Two of these close round a drink can, 66 mm across, at the end of a robot's gripper, each faced with a glued rubber strip 1.5 mm thick and 13 mm wide that wraps 84° of the can. When the can is held, the flat inner face of the gripper's finger is 39 mm from the can's axis; the finger is 10 mm wide and 6 mm thick, with two clearance holes for M3, 6 mm apart along the can. Each finger presses with 34 N, 45 at most, the jaws come over the can from its end, and at two an arm we need 400 a year.

The strip needs a firm bed at the can's radius plus its own thickness, so the inside is an arc of 33 + 1.5 = 34.5 mm. The finger's face is 39 mm from the axis, which leaves 4.5 mm of metal in the middle.

The jaw is 47 mm wide, so its arc spans about 86° and backs the whole strip. It is 13 mm high, like the strip. The back is flat where the finger bears on it and slopes away to both sides, which leaves about 4 mm at the tips and keeps the jaw slim beside the next can.

I mill the outline from 6061-T6 plate, and tap the back in a jig. Two M3 threads go right through. A 10 mm screw passes 6 mm of finger and takes 4 mm of thread, so it stops 0.5 mm short of the rubber. Two screws also keep the jaw from turning on its finger. It is anodised.

CAD program (CadQuery, mm):

```python
"""Can jaw. z is the axis of the can."""

import cadquery as cq

CAN_R = 33
PAD_T = 1.5
JAW_T = 4.5
JAW_W = 13
JAW_SCREWS = [(0, JAW_W / 2 - 3), (0, JAW_W / 2 + 3)]
JAW_BACK = CAN_R + PAD_T + JAW_T
JAW_SIDE = [(JAW_BACK, 9), (30.5, 23.5), (20, 23.5), (20, -23.5), (30.5, -23.5), (JAW_BACK, -9)]

bore = cq.Workplane("XY").circle(CAN_R + PAD_T).extrude(JAW_W)
screw_holes = (
    cq.Workplane("YZ", origin=(JAW_BACK, 0, 0))
    .pushPoints(JAW_SCREWS)
    .circle(3 / 2)
    .extrude(-(JAW_T + 0.2))
)

jaw = (
    cq.Workplane("XY")
    .polyline(JAW_SIDE)
    .close()
    .extrude(JAW_W)
    .edges("|Z and >X")
    .fillet(8)
    .edges("|Z and (>Y or <Y)")
    .fillet(1)
    .cut(bore)
    .cut(screw_holes)
)

result = jaw
```
